- Links two pyramid connectors in a leg prosthesis, one above the other, and lets a fitter tilt each by 7° in any direction and lock it.
- Datum: crown of the lower connector's dome, z = 0. The lower pyramid points up from there; the upper one points down from its dome's crown at z = 45 mm.
- Each pyramid: 16 mm across its top, 10 mm high, faces undercut by 14°, corners rounded to 18.5 mm diameter. Each dome: 25 mm radius, 35.7 mm across its base.
- Standard M8 set screws press on the four faces, 5 mm from the crown.
- Proof load: 2,490 N with 162 N m of bending at the upper end and 140 at the lower; 50 N m of twist.
- Worn daily, in sweat and rain; mass matters.
- Yearly need: 1,500.

Both ends need the same receiver, so one turned tube with a head at each end does the job. A 26 mm bore runs right through. At 7° of tilt toward a corner, the pyramid's corner swings out to 13.4 mm from the axis, and the bore gives 13. So each head has a recess of 27.5 mm diameter turned into its bore, from 4 to 10 mm inward of the dome's crown; that clears the corner and leaves the seat whole, with 2.3 mm of wall where the recess comes nearest the outside. Each rim is hollowed to the dome's 25 mm radius and seats on it.

Between the heads the tube narrows to 30 mm, which leaves a 2 mm wall. Its section modulus is 1,155 mm³, so 162 N m gives 140 MPa. Hardened stainless 420 carries that with a wide margin. Sweat would pit it bare, so it is chrome-plated.

The heads swell to about 38 mm to give the M8 threads length. Four flats, 33 mm apart, take metal off between the screws. The eight threaded holes lean 14°, square to the pyramid's faces, so tightening also pulls the rim onto the dome.

The model, in build123d:

```python
"""Double adapter."""

import math
from build123d import *

ROTATOR_Z = 515
SOCKET_Z = 560
DOME_R = 25
PYRAMID_W = 16
PYRAMID_H = 10
PYRAMID_LEAN = 14
RIM_DROP = 5
RIM_D = 32
POCKET_D = 26
CORNER_ROOM_D, CORNER_ROOM_Z = 27.5, (4, 10)  # the recess in each head for the corners of a tilted pyramid
GRIP_D, GRIP_Z = 8, 5  # the four set screws, and where they meet the pyramid
GRIP_R = PYRAMID_W / 2 - (PYRAMID_H - GRIP_Z) * math.tan(math.radians(PYRAMID_LEAN))
BARREL_R, BARREL_TOP, BARREL_FLATS, WAIST_D = 12, 12, 33, 30  # the double adapter's heads
LOW = (Align.CENTER, Align.CENTER, Align.MIN)


def profile(points):
    """A half section to revolve, through (r, z); (r, z, radius) is reached by an arc, which bulges to the left if the radius is positive."""
    with BuildSketch(Plane.XZ) as half:
        with BuildLine():
            for a, b in zip(points, points[1:] + points[:1]):
                RadiusArc(a[:2], b[:2], b[2]) if len(b) > 2 else Line(a[:2], b[:2])
        make_face()
    return half.sketch


def dome_z(r):
    return math.sqrt(DOME_R**2 - r**2) - DOME_R


def seat():
    """The half section of a receiver's mouth, from its pocket's edge over the hollow seat."""
    return [(POCKET_D / 2, dome_z(POCKET_D / 2)), (math.sqrt(DOME_R**2 - (DOME_R - RIM_DROP) ** 2), -RIM_DROP, DOME_R)]


def grips(out=0):
    """The four set screws' places, so far out from the pyramid's faces."""
    return [Rot(0, 0, angle) * Pos(GRIP_R, 0, GRIP_Z) * Rot(0, 90 + PYRAMID_LEAN, 0) * Pos(0, 0, out) for angle in range(0, 360, 90)]


def double_adapter_blank():
    apart = SOCKET_Z - ROTATOR_Z
    (r0, z0), (r1, z1, _) = seat()
    room, (low, high) = CORNER_ROOM_D / 2, CORNER_ROOM_Z
    return profile([*seat(), (RIM_D / 2, z1), (WAIST_D / 2, BARREL_TOP, -BARREL_R), (WAIST_D / 2, apart - BARREL_TOP), (RIM_D / 2, apart - z1, -BARREL_R), (r1, apart - z1), (r0, apart - z0, DOME_R),
                    (r0, apart - low), (room, apart - low), (room, apart - high), (r0, apart - high), (r0, high), (room, high), (room, low), (r0, low)])


with BuildPart() as adapter:
    revolve(double_adapter_blank(), Axis.Z)
    Box(BARREL_FLATS, BARREL_FLATS, 200, rotation=(0, 0, 45), mode=Mode.INTERSECT)
    with Locations(Location(), Location((0, 0, SOCKET_Z - ROTATOR_Z), (180, 0, 0))), Locations(*grips()):
        Cylinder(GRIP_D / 2, 20, align=LOW, mode=Mode.SUBTRACT)

result = adapter.part
```
